Carry a paint atomizer's head at 60° to the robot's wrist and lead its lines round the bend. Wrist axis is z, x the leaning side; the spindle crosses at z 138.

Below: a 103.8 mm plug with its top at z 94 and a 110 mm flange up to z 14; an M114 x 1.5 nut, 125 across, ending at z 24.6. Above: a 119.8 mm neck seated 30 mm along the spindle, four M6 at 44/45° and every 90°; a 139 mm collar from 33.4 mm.

Ports at both ends, radius/angle; O-rings in plug and neck seal all but the 8 mm ones:
- 8 mm: 26/3, 23.5/214, 24/135
- 6 mm: 32/45, 32/225
- 5 mm: 44.5/0, 44.5/12, 44.5/115, 33/122, 33/302, 22/92, 22/264, 16.6/155
- 4 mm: 33/62, 17/0, 17/30, 15.3/191, 12/92, 12/264, 22/335, 25.6/71, 25.6/243, 34/92, 34/264, 34/335

80 kV: 15.8 mm tube with its terminal to z 160 at 35/180; 16 mm sleeve, 25 deep, at 48.5/180 above; between them a sprung plunger in a 6.5 mm bush, pressed in from z 161 to 164, a 5 mm ball at z 173.8 and a 5 mm rod. Earth: 10 mm post with its contact to z 117.8, 8 mm rod above, both 33.5/22. Guide pin: 10 mm, 72 proud, 44/270.

Paint 10 bar. 300 yearly.

Twenty-five lines, 80 kV and 10 bar in one bend call for a solid, insulating block. Acetal insulates, takes up little water and drills cleanly. At 300 a year I mill and turn it from solid.

A drill cannot follow a bend, so each line is two straight holes that meet on the mitre plane. The upright leg is at least 0.2 mm wider than the other. The longest thin hole is 4.2 mm by 54 mm, about 13 diameters, which a deep drill still holds straight.

The skirt runs down to z 14.5, so it is on the plug before the tube or the post enters. Outside, the bend grows from 125 to 138 mm to meet nut and collar with no ledge over 0.5 mm to catch paint. The neck sits in a 120 mm recess, 3 mm deep, which centres it. The M6 screws get 7 mm holes for brass inserts, since acetal threads would creep under a lasting load.

The model, in FreeCAD:

```python
"""Elbow."""

import FreeCAD as App
import Part
from FreeCAD import Vector
from math import atan2, ceil, cos, degrees, hypot, radians, sin, sqrt, tan

CROSSING_Z, BEND = 138, 60
JOINT_STATION = 30
ELBOW_STATION = 33
WIDE_SLIP = 0.2
SLIP = 0.1
EDGE = 0.3
RELIEF_W, RELIEF_DEPTH = 2.5, 1.2  # the large threads
POINT = 0.5 / tan(radians(59))  # length of a drill's point, in diameters
DEEPEST = 13.5  # greatest depth of a hole drilled in the elbow, in diameters
WASHER_T = {4: 0.8, 6: 1.6}  # ISO 7089
INSERT_L, INSERT_WALL = {3: 5, 4: 8, 6: 12}, 0.5  # a brass insert takes every screw that goes into acetal
DISC_T = 0.7
DISC_CONE = 0.12
BASE_D = 125
NUT_H = 25
BASE_THREAD = 114
CAVITY_D, COUPLING_Z, SPIGOT_Z, COUPLING_LEAD = 104, 94, 14.5, 2
GUIDE_PIN_D, GUIDE_PIN_L, GUIDE_PIN_SEAT = 10, 100, 28
STRAIGHT_TOP, ELBOW_FRONT_D, ELBOW_SWEEP, ELBOW_SECTIONS = 78, 138, 70, 13
BLOCK_SCREW, BLOCK_SCREW_L, BLOCK_SEAT = 6, 30, 14
PATTERN_CLOCK = 105
DRIVE_PORTS = [(32, 60), (32, 240)]
SENSE_PORT = (33, 43)
MICROPHONE_PORTS, COMPENSATION_PORTS = [(17, 75), (17, 105)], [(33, 163), (33, 343)]
TURBINE_SCREWS = [(33.5, 83), (33.5, 190), (33.5, 313)]
EXHAUST_DUCTS, DUCT_D = [(26, 102), (23.5, 251), (24, 330)], 8
STRAIGHT_AIR = (44.5, 105)
SWIRL_AIR = (44.5, 350)
AIR_TAP = (44.5, 93)
BLOCK_SCREWS, GUIDE_PIN = [(44, 60 + 90 * k) for k in range(4)], (44, 195)
CIRCUITS, RINSE, PILOT_ASIDE = (13, 201), 130, 9  # angles of the valves, and how far aside a paint valve's pilot port lies, in mm
HV_XY, HV_HEAD_XY, BRAKE_XY, BEARING_XY = (-35, 0), (-48.5, 0), (-15, 7), (-15, -3)
NECK_D = 120
PAINT_VALVE_R, SMALL_VALVE_R = 8.5, 18.5  # how far a valve's seat lies from the spindle's axis
VALVE_PORT_Z = 3.5
VALVE_PILOT_Z = 15.5
PLUNGER_L = 6.5
PLUNGER_PROUD = 1
BUSH_D = 6.5
BUSH_L = 3
SPRING_WAY_D = 5.5
INSULATOR_D = 16
HV_SLEEVE_SEAT = 25
HV_ROD_D = 5
EARTH_D = 8
EARTH_POST_D = 10
SPRING_WIRE, SPRING_OUTER, SPRING_FITTED = 0.4, 5, 6
HEAD = App.Placement(Vector(0, 0, CROSSING_Z), App.Rotation(Vector(0, 1, 0), BEND))
BODY = HEAD * App.Placement(Vector(0, 0, JOINT_STATION), App.Rotation())
UP = App.Rotation()
BACKWARD = HEAD.Rotation * App.Rotation(Vector(1, 0, 0), 180)


def polar(r, angle):
    return r * cos(radians(angle)), r * sin(radians(angle))


def port(r, angle, aside=0):
    """A place in the port pattern, as x and y across the spindle. The brief's angle is PATTERN_CLOCK less the pattern's."""
    return polar(hypot(r, aside), PATTERN_CLOCK - angle - degrees(atan2(aside, r)))


def contour(corners):
    """The corners, given as (r, z) or (r, z, chamfer), with their chamfers worked out."""
    places, points = [Vector(c[0], 0, c[1]) for c in corners], []
    for k, (corner, place) in enumerate(zip(corners, places)):
        if len(corner) < 3:
            points.append(place)
            continue
        for other in (places[k - 1], places[(k + 1) % len(places)]):
            share = corner[2] / place.distanceToPoint(other)
            points.append(place + (other - place) * share)
    return points


def turned(corners):
    """A turned piece, from the corners of its half section."""
    points = contour(corners)
    face = Part.Face(Part.makePolygon(points + points[:1]))
    return face.revolve(Vector(0, 0, 0), Vector(0, 0, 1), 360)


def drilled(at, along, d, depth, countersink=0):
    """What the drill and the countersink take away."""
    r, steps = d / 2, [(0, 0)]
    if countersink:
        steps += [(countersink / 2, 0), (r, countersink / 2 - r)]
    else:
        steps += [(r, 0)]
    steps += [(r, depth), (0, depth + d * POINT)]
    cutter = turned(steps)
    cutter.Placement = App.Placement(Vector(*at), along)
    return cutter


def for_insert(at, along, d, screwed_in):
    return drilled(at, along, d + 2 * INSERT_WALL, max(INSERT_L[d], screwed_in) + 1.5)


def lines(places, d):
    return [(xy, d) for xy in places]


def ports(places):
    return [port(*p) for p in places]


SUPPLY_R, OUTLET_R = PAINT_VALVE_R + VALVE_PORT_Z, SMALL_VALVE_R + VALVE_PORT_Z
THROUGH_LINES = [
    *lines(ports(DRIVE_PORTS), 6), *lines(ports([STRAIGHT_AIR, SWIRL_AIR]), 5), *lines(ports([SENSE_PORT]), 4),
    *lines(ports(MICROPHONE_PORTS), 4), *lines(ports(COMPENSATION_PORTS), 5),
]
BRAKE_LINE, BEARING_LINE = (BRAKE_XY, 5), (BEARING_XY, 4)
PAINT_LINES = lines([port(SUPPLY_R, angle) for angle in CIRCUITS], 4)
DUMP_LINES = lines([port(OUTLET_R, angle) for angle in CIRCUITS], 5)
RINSE_LINE, TAP_LINE = (port(OUTLET_R, RINSE), 4), (port(*AIR_TAP), 5)
PILOTS = lines([  # two paint valves, two dump valves, the rinse valve
    *(port(PAINT_VALVE_R + VALVE_PILOT_Z, angle, PILOT_ASIDE) for angle in CIRCUITS),
    *(port(SMALL_VALVE_R + VALVE_PILOT_Z, angle) for angle in (*CIRCUITS, RINSE)),
], 4)
HOSE_LINES = [*THROUGH_LINES, BRAKE_LINE, BEARING_LINE, *PAINT_LINES, *DUMP_LINES, *PILOTS, RINSE_LINE, TAP_LINE]
DUCTS = lines(ports(EXHAUST_DUCTS), DUCT_D)
EARTH_XY = port(*TURBINE_SCREWS[0])
GUIDE_XY = port(*GUIDE_PIN)
SCREW_XY = ports(BLOCK_SCREWS)


def in_head(x, y, station):
    return HEAD.multVec(Vector(x, y, station))


def mitre(xy):
    """Where a passage turns the corner."""
    return Vector(*xy, CROSSING_Z - xy[0] * tan(radians(BEND / 2)))


CONTACT_L = PLUNGER_L + SPRING_FITTED
BALL_STATION = (HV_XY[0] - HV_HEAD_XY[0] * cos(radians(BEND))) / sin(radians(BEND))
BALL_Z = in_head(*HV_HEAD_XY, BALL_STATION).z
TERMINAL_TOP = BALL_Z - sqrt((HV_ROD_D / 2) ** 2 - (SPRING_OUTER / 2 - SPRING_WIRE) ** 2) - CONTACT_L
EARTH_APEX = EARTH_XY[0] * tan(radians(BEND / 2)) - EARTH_D / 2 / sin(radians(BEND))
EARTH_TOUCH_Z = in_head(*EARTH_XY, EARTH_APEX).z
THREAD_END = NUT_H - RELIEF_W
ELBOW_FOOT = [
    (BASE_THREAD / 2, SPIGOT_Z, 1), (BASE_THREAD / 2, THREAD_END), (BASE_THREAD / 2 - RELIEF_DEPTH, THREAD_END),
    (BASE_THREAD / 2 - RELIEF_DEPTH, NUT_H), (BASE_D / 2, NUT_H, EDGE), (BASE_D / 2, STRAIGHT_TOP),
]
ELBOW_CAVITY = [(CAVITY_D / 2, COUPLING_Z), (0, COUPLING_Z)]


def elbow_legs(xy, d):
    """The upright leg, which is the wider one, and the leg along the spindle."""
    corner, mouth = mitre(xy), in_head(*xy, JOINT_STATION)
    front, upright = corner.distanceToPoint(mouth), corner.z - COUPLING_Z + 1.5
    front_d = max(d, ceil(2 * front / DEEPEST) / 2)
    upright_d = max(front_d + 0.2, ceil(10 * upright / DEEPEST) / 10)
    return [drilled((*xy, COUPLING_Z), UP, upright_d, upright), drilled(mouth, BACKWARD, front_d, front)]


DISC_PAIR = 2 * DISC_T + DISC_CONE
BLOCK_GRIP = BLOCK_SEAT + WASHER_T[BLOCK_SCREW] + 2 * DISC_PAIR
WELL_BUSH_Z, SLEEVE_STATION, BALL_PLAY = TERMINAL_TOP + PLUNGER_PROUD, JOINT_STATION - HV_SLEEVE_SEAT, 1.35
WELL_END = WELL_BUSH_Z - (INSULATOR_D - BUSH_D) * POINT
ELBOW_HOLES = [
    *(leg for line in HOSE_LINES + DUCTS for leg in elbow_legs(*line)),
    *(for_insert(in_head(*xy, JOINT_STATION), BACKWARD, BLOCK_SCREW, BLOCK_SCREW_L - BLOCK_GRIP) for xy in SCREW_XY),
    drilled((*GUIDE_XY, COUPLING_Z), UP, GUIDE_PIN_D + SLIP, GUIDE_PIN_L - GUIDE_PIN_SEAT + 0.5, countersink=GUIDE_PIN_D + 3),
    drilled((*HV_XY, COUPLING_Z), UP, INSULATOR_D, WELL_END - COUPLING_Z, countersink=INSULATOR_D + 2),
    drilled((*HV_XY, WELL_END), UP, BUSH_D, WELL_BUSH_Z + BUSH_L - WELL_END),
    drilled((*HV_XY, WELL_BUSH_Z), UP, SPRING_WAY_D, BALL_Z + BALL_PLAY - WELL_BUSH_Z),
    drilled(in_head(*HV_HEAD_XY, JOINT_STATION), BACKWARD, INSULATOR_D, HV_SLEEVE_SEAT),
    drilled(in_head(*HV_HEAD_XY, SLEEVE_STATION), BACKWARD, HV_ROD_D + WIDE_SLIP, SLEEVE_STATION - BALL_STATION + BALL_PLAY + SLIP),
    drilled((*EARTH_XY, COUPLING_Z), UP, EARTH_POST_D + 2 * WIDE_SLIP, EARTH_TOUCH_Z - COUPLING_Z),
    drilled(in_head(*EARTH_XY, JOINT_STATION), BACKWARD, EARTH_D + SLIP, JOINT_STATION - EARTH_APEX - 2),
]


def elbow_section(share):
    """Placement and half axes of the bend's section. Its back runs straight up and then round an arc; its throat is all but straight."""
    crown, throat = (in_head(side * ELBOW_FRONT_D / 2, 0, ELBOW_STATION) for side in (-1, 1))
    sweep = radians(ELBOW_SWEEP)
    back_r = (crown.x + BASE_D / 2) / (1 - cos(sweep))
    straight = crown.z - back_r * sin(sweep) - STRAIGHT_TOP
    run = share * (straight + back_r * sweep)
    turn = max(run - straight, 0) / back_r
    outer = Vector(-BASE_D / 2 + back_r * (1 - cos(turn)), 0, STRAIGHT_TOP + min(run, straight) + back_r * sin(turn))
    inner = Vector(BASE_D / 2 + (throat.x - BASE_D / 2) * share**2, 0, STRAIGHT_TOP + (throat.z - STRAIGHT_TOP) * share)
    across = (inner - outer).normalize()
    y_dir = Vector(0, 1, 0)
    placement = App.Placement((inner + outer) * 0.5, App.Rotation(across, y_dir, across.cross(y_dir), "ZXY"))
    return placement, (inner - outer).Length / 2, (BASE_D + (ELBOW_FRONT_D - BASE_D) * share**2) / 2


def elbow_bend():
    sections = []
    for k in range(ELBOW_SECTIONS):
        placement, long, wide = elbow_section(k / (ELBOW_SECTIONS - 1))
        ellipse = Part.Ellipse(Vector(0, 0, 0), max(long, wide), wide).toShape()
        ellipse.Placement = placement
        sections.append(Part.Wire([ellipse]))
    return Part.makeLoft(sections, True, False, False, 8)


elbow = turned([(0, SPIGOT_Z), *ELBOW_FOOT, (0, STRAIGHT_TOP)])
elbow = elbow.fuse(elbow_bend()).removeSplitter()
elbow = elbow.cut(turned([(0, 0), (CAVITY_D / 2 + COUPLING_LEAD + SPIGOT_Z, 0), (CAVITY_D / 2, SPIGOT_Z + COUPLING_LEAD), *ELBOW_CAVITY]))
neck = Part.makeCylinder(NECK_D / 2, ELBOW_STATION)
neck.Placement = BODY
elbow = elbow.cut(neck)
elbow = elbow.cut(ELBOW_HOLES)

result = elbow.removeSplitter()
Part.show(result)
```
